In a hydraulic vane motor that turns a grab at up to 30 rpm, the four hardened vanes need a floor to slide on that also seals 210 bar under their ends. The floor lies level with the housing's joint face, in a 111 mm bore 6 mm deep; a 90 mm steel rotor turns inside it, the ring above is open to 108 mm at its widest, and a bearing washer of 95 mm diameter turns with its top 7 mm below the joint face. It runs in hydraulic oil, and 60 are needed a year.

The vanes' ends slide on this floor, so it is phosphor bronze, which runs well against hardened steel. It is turned from hollow bar.

The bore is 90.06 mm. That leaves 0.03 mm all round the rotor, which is enough for an oil film and little enough to limit leakage. The outside is 110.9 mm, so the plate drops into its seat without force. It also reaches 1.4 mm under the ring where the ring is widest, and the ring keeps it down.

At 6 mm thick, the plate stays 1 mm clear of the turning bearing washer. Only the lower outer edge has a chamfer, 1 mm, to lead it into the bore. The upper edges seal, so they stay sharp: a chamfer there would open a path for oil past the vanes.

CAD program (OpenSCAD, mm):

```openscad
// Wear plate: z = 0 is its underside; its top, at z = 6, lies level with the housing's joint face.

$fn = 96;

LEAD = 1;
ROTOR_D = 90;
OIL_FILM = 0.03;
WEAR_PLATE_D = 111;
WEAR_PLATE_T = 6;
WEAR_PLATE_PLAY = 0.1;

// Revolves the half section through [diameter, z] about Z.
module turned(steps) {
    rotate_extrude($fn = 360)
        polygon([for (s = steps) [s[0] / 2, s[1]]]);
}

inner = ROTOR_D + 2 * OIL_FILM;
outer = WEAR_PLATE_D - WEAR_PLATE_PLAY;

turned([
    [inner, 0],
    [outer - 2 * LEAD, 0],
    [outer, LEAD],
    [outer, WEAR_PLATE_T],
    [inner, WEAR_PLATE_T]
]);
```
